- Carries the stator of a frameless motor over the gear of an exoskeleton's hip or knee joint.
- Datum: the gear housing's top face, on the joint axis; up is outward.
- Housing: 60 mm bore; eight M3 screws with 5.5 mm heads on a 72 mm circle pass into it. A sealing cord lies in a step at the bore's mouth and needs a face to close it.
- Below, the gear's screw heads reach to 4 mm under the datum.
- Stator: 50 mm outside, laminations 8 mm long from 2.5 mm below the datum, bonded in. Windings, 46.8 mm across, stand out 4 mm at both ends.
- Cap: seats 11.2 mm above the datum, with a 50 mm spigot and four M2.5 screws on a 56 mm circle. It carries the rotor's outer bearing; the air gap is 0.6 mm.
- The motor's leads leave at one side, and gear grease must stay in.
- Torque: 0.7 N m from motor or brake.

The air gap is only 0.6 mm, so stator, housing and cap must be concentric. A turned cup gives that: the 50.05 mm bore takes both the stator and the cap's spigot, and the 59.97 mm spigot below enters the housing. I turn it from thick 6061 tube; the torque is small, and aluminium leads the motor's heat away.

The spigot is 3.5 mm long and stops 0.5 mm above the gear's screw heads. A 1 mm ledge at its foot sets the stator's height and lets the windings hang through. The flange is 78 mm across and 4 mm thick; its underside closes the sealing cord's step.

The barrel above is 63 mm across. The M3 heads clear it by 1.75 mm, and its wall of about 6.5 mm has room for four M2.5 threads, 7 mm deep. One notch in the rim, 10 mm wide and 5.5 mm deep, takes the leads. They are potted there, which keeps the grease in.

CAD program (build123d, mm):

```python
"""Motor cup. The gear housing's top face lies at Z = 28.5; Z runs outward on the joint axis."""

import math
from collections import namedtuple
from build123d import *

HOUSING_R = 39
HOUSING_HEIGHT = 28.5
HOUSING_PCD = 72
CUP_R = 31.5
CUP_FLANGE = 32.5
CUP_TOP = 39.7
CAP_PCD = 56
STATOR_Z = 26
LEAD_NOTCH = (10, 5.5)
Reducer = namedtuple("Reducer", "od width pcd screws length teeth_d boss boss_thick bore output_pcd rise hub shaft ratio")
Motor = namedtuple("Motor", "od length gap_d gap bore rim slots poles")
REDUCER_17 = Reducer(60, 6.5, 54, 12, 32.5, 43.18, 27.2, 3, 10, 19, 4.6, 18.8, 8, 120)
MOTOR = Motor(50, 16, 35, 0.6, 26, 1.6, 18, 20)
PITCH = {2.5: 0.45, 3: 0.5, 4: 0.7, 5: 0.8, 6: 1, 8: 1.25}
CLEARANCE = {2.5: 2.9, 3: 3.4, 4: 4.5, 5: 5.5, 6: 6.6, 8: 9}


def polar(r, angle):
    return r * math.cos(math.radians(angle)), r * math.sin(math.radians(angle))


def bolt_circle(pcd, count, first=0):
    return [polar(pcd / 2, first + 360 * k / count) for k in range(count)]


def on_top(z, points=((0, 0),)):
    """Places on a face that looks along +Z."""
    return [Pos(x, y, z) for x, y in points]


def broken(profile):
    """Corner points of a lathe profile; a third number chamfers that corner."""
    points = []
    for before, here, after in zip(profile[-1:] + profile[:-1], profile, profile[1:] + profile[:1]):
        corner = Vector(here[:2])
        for other in (before, after) if len(here) > 2 else ():
            points.append(tuple(corner + (Vector(other[:2]) - corner).normalized() * here[2])[:2])
        if len(here) == 2:
            points.append(here)
    return points


def lathe(profile):
    """The face to revolve about Z, from (radius, z) corners."""
    return Face(Wire.make_polygon([(r, 0, z) for r, z in broken(profile)]))


def cut_round(places, profile):
    with Locations(*places):
        add(Solid.revolve(lathe(profile), 360, Axis.Z), mode=Mode.SUBTRACT)


def drilled(places, d, depth, lead=0):
    """Plain holes with a flat floor, and a lead-in chamfer if one is given."""
    mouth = [(d / 2 + lead, 0), (d / 2, -lead)] if lead else [(d / 2, 0)]
    cut_round(places, [(0, 0), *mouth, (d / 2, -depth), (0, -depth)])


def tapped(places, d, depth):
    """Blind threads; the tap drill goes three pitches further."""
    core, floor = (d - PITCH[d]) / 2, -depth - 3 * PITCH[d]
    cut_round(places, [(0, 0), (d / 2, 0), (d / 2, -depth), (core, -depth), (core, floor), (0, floor - core * math.tan(math.radians(20)))])


def block(x, y, z, mode=Mode.ADD):
    """A box between two values on each axis."""
    with Locations((sum(x) / 2, sum(y) / 2, sum(z) / 2)):
        Box(abs(x[1] - x[0]), abs(y[1] - y[0]), abs(z[1] - z[0]), mode=mode)


HOUSING_SCREWS = bolt_circle(HOUSING_PCD, 8, 22.5)
CAP_SCREWS = bolt_circle(CAP_PCD, 4, 45)

spigot, foot, bore, (width, depth) = REDUCER_17.od / 2 - 0.015, STATOR_Z - 1, MOTOR.od / 2 + 0.025, LEAD_NOTCH
with BuildPart() as cup:
    revolve(lathe([(bore - 1, foot), (spigot, foot, 0.3), (spigot, HOUSING_HEIGHT), (HOUSING_R, HOUSING_HEIGHT, 0.4), (HOUSING_R, CUP_FLANGE, 0.4), (CUP_R, CUP_FLANGE),
                   (CUP_R, CUP_TOP), (bore, CUP_TOP, 0.4), (bore, STATOR_Z), (bore - 1, STATOR_Z)]), Axis.Z)
    block((-width / 2, width / 2), (-CUP_R - 1, -20), (CUP_TOP - depth, CUP_TOP), Mode.SUBTRACT)  # the leads are potted in this notch, which keeps the grease in
    drilled(on_top(CUP_FLANGE, HOUSING_SCREWS), CLEARANCE[3], CUP_FLANGE - HOUSING_HEIGHT)
    tapped(on_top(CUP_TOP, CAP_SCREWS), 2.5, 7)

result = cup.part
```
